Outer shell for the rear half of an AGV, 400 a year.

- Datum: floor level at the vehicle's middle, y forward. The body is 880 mm wide and 1180 mm long at 127 mm height, with corners of radius 130 mm. The front half's shell begins at y = 0.5 mm.
- Height: from 30 mm, just above a rubber bumper, to 224 mm, where a deck plate lies on it.
- A steel end wall backs the rear face and leans inward by 1° toward the top. It has M6 nuts at x = ±102 and ±278, 72 mm high.
- M5 nuts under the top at (±404, −440), (±404, −142), (0, −556) and (±250, −556), with seats at 221 mm.
- To stay visible or reachable, as (x, height): a display 70 × 46 mm at (−192, 149); a button panel 256 × 54 mm at (173, 168); a charging bay 100 mm wide, from below up to 96 mm.
- Knocks, wet floors, electrics inside: flame-retardant.

A shell of 880 × 590 mm at 400 a year suits vacuum forming, which needs only one simple mould. I use ABS V0 in 6 mm sheet. Over a mould of 0.52 m², 194 mm high, it stretches to about 0.52 + 2.94 × 0.194 = 1.09 m², or 2.1 times, which leaves walls of about 3 mm. All walls lean in by 1° to leave the mould, which also lays the rear face flat on its end wall. The top edge is rounded by 14 mm, since sharp edges form thin.

A flange 48 mm wide runs round the top. It stiffens the long walls and carries the deck's rim. Its underside, at 221 mm, rests on the M5 nuts' seats. The cover ends 0.5 mm short of the middle, half of a 1 mm seam.

Routing opens the display, panel and charging bay. Seven flange holes are 7 mm for M5 screws. The farthest ones lie 445 mm from the end wall and 404 mm off the middle, so √(445² + 404²) = 601 mm from the wall's centre. There 20 K of warming moves the plastic by 601 × 0.00009 × 20 = 1.08 mm, and the steel below it by 601 × 0.000012 × 20 = 0.14 mm the same way. That leaves 0.94 mm, and the holes give 1 mm each way. If the shell alone warms, they allow 18 K. Four upright slots, 28 × 7 mm, take the M6 screws and let the shell settle in height. It is then painted.

CAD program (build123d, mm):

```python
"""Rear cover."""

import math
from build123d import *

LENGTH, WIDTH, CORNER_R = 1180, 880, 130
COVER_LOW, COVER_TOP, SHOULDER_R = 30, 224, 14
COVER_T, COVER_FLANGE, FLANGE_HOLE, SEAM = 3, 50, 7, 1
DRAFT = 1  # the walls lean in, to leave the forming tool
SLOT_XS, SLOT_Z, SLOT = (-278, -102, 102, 278), 72, (28, 7)
DISPLAY_AT, DISPLAY_WINDOW = (-192, 149), (70, 46)
PANEL_AT, PANEL, PANEL_R = (173, 168), (256, 54), 8
FRONT_PANEL_AT = (257, PANEL_AT[1])
FRONT_PANEL = (88, PANEL[1])
BAY_W = 100
BAY_TOP = 96
SCAN_Z, SCAN_SLOT = 147, (360, 32)
LAMP_XS, LAMP_Z, LAMP_WINDOW = (-215, 215), 110, (110, 16)
FLOOR_Z = 20
FLOOR_INSET = 10
FLOOR_Y = LENGTH / 2 - FLOOR_INSET
STAY_SCREW = 18
COVER_STAY_X, COVER_STAY_YS = 422, (-440, -142, 142, 440)
BULK_TOP_Y = 556
BULK_TOP_XS = (-250, 0, 250)
TOP = 320
UP = (Align.CENTER, Align.CENTER, Align.MIN)
COVER_STAYS = [(s, y) for s in (-1, 1) for y in COVER_STAY_YS]
COVER_STAY_HOLES = [(s * (COVER_STAY_X - STAY_SCREW), y) for s, y in COVER_STAYS]
FLANGE_HOLES = COVER_STAY_HOLES + [(x, s * BULK_TOP_Y) for s in (-1, 1) for x in BULK_TOP_XS]
LEAN = math.tan(math.radians(DRAFT))
WAIST = (COVER_LOW + COVER_TOP) / 2  # length and width hold at this height


def disc(diameter, z0, z1, at=((0, 0),), mode=Mode.ADD):
    with Locations(*[(x, y, z0) for x, y in at]):
        Cylinder(diameter / 2, z1 - z0, align=UP, mode=mode)


def bore(diameter, z0, z1, at=((0, 0),)):
    disc(diameter, z0, z1, at, Mode.SUBTRACT)


def block(width, depth, z0, z1, at=((0, 0),), mode=Mode.ADD):
    with Locations(*[(x, y, z0) for x, y in at]):
        Box(width, depth, z1 - z0, align=UP, mode=mode)


def pad(width, depth, radius, z0, z1, at=((0, 0),), mode=Mode.ADD):
    with BuildSketch(Plane.XY.offset(z0)) as outline:
        with Locations(*at):
            RectangleRounded(width, depth, radius)
    extrude(outline.sketch, amount=z1 - z0, mode=mode)


def skin(inset=0, low=COVER_LOW):
    """The body's outer shape, or that shape less a wall."""
    more = (WAIST - low) * LEAN - inset
    with BuildPart() as part:
        with BuildSketch(Plane.XY.offset(low)):
            RectangleRounded(WIDTH + 2 * more, LENGTH + 2 * more, CORNER_R + more)
        extrude(amount=COVER_TOP - inset - low, taper=DRAFT)
        fillet(part.edges().group_by(Axis.Z)[-1], SHOULDER_R - inset)
    return part.part


def cover_windows(rear):
    """What is routed from a cover's end wall, drawn in x and z."""
    with BuildSketch() as shape:
        with Locations(*[(x, SLOT_Z) for x in SLOT_XS]):
            SlotOverall(*SLOT, rotation=90)
        if rear:
            with Locations(DISPLAY_AT):
                RectangleRounded(*DISPLAY_WINDOW, 3)
            with Locations(PANEL_AT):
                RectangleRounded(*PANEL, PANEL_R)
            with Locations((0, BAY_TOP)):
                RectangleRounded(BAY_W, BAY_TOP - FLOOR_Z, 3, align=(Align.CENTER, Align.MAX))
        else:
            with Locations((0, SCAN_Z)):
                RectangleRounded(*SCAN_SLOT, PANEL_R)
            with Locations(FRONT_PANEL_AT):
                RectangleRounded(*FRONT_PANEL, PANEL_R)
            with Locations(*[(x, LAMP_Z) for x in LAMP_XS]):
                SlotOverall(*LAMP_WINDOW)
    return shape.sketch


def cover_holes(rear):
    return [(x, y) if rear else (-x, -y) for x, y in FLANGE_HOLES if (y < 0) == rear]


def half_cover(rear):
    """The half toward -y; the front one is turned round when it is placed."""
    add(skin())
    add(skin(COVER_T, COVER_LOW - 1), mode=Mode.SUBTRACT)
    block(2 * WIDTH, LENGTH, 0, TOP, [(0, (LENGTH - SEAM) / 2)], Mode.SUBTRACT)
    pad(WIDTH - 2 * COVER_FLANGE, LENGTH - 2 * COVER_FLANGE, CORNER_R - COVER_FLANGE, WAIST, TOP, mode=Mode.SUBTRACT)
    bore(FLANGE_HOLE, WAIST, TOP, cover_holes(rear))
    extrude(Plane.XZ.offset(FLOOR_Y) * cover_windows(rear), amount=2 * FLOOR_INSET, mode=Mode.SUBTRACT)


with BuildPart() as part:
    half_cover(rear=True)

result = part.part
```
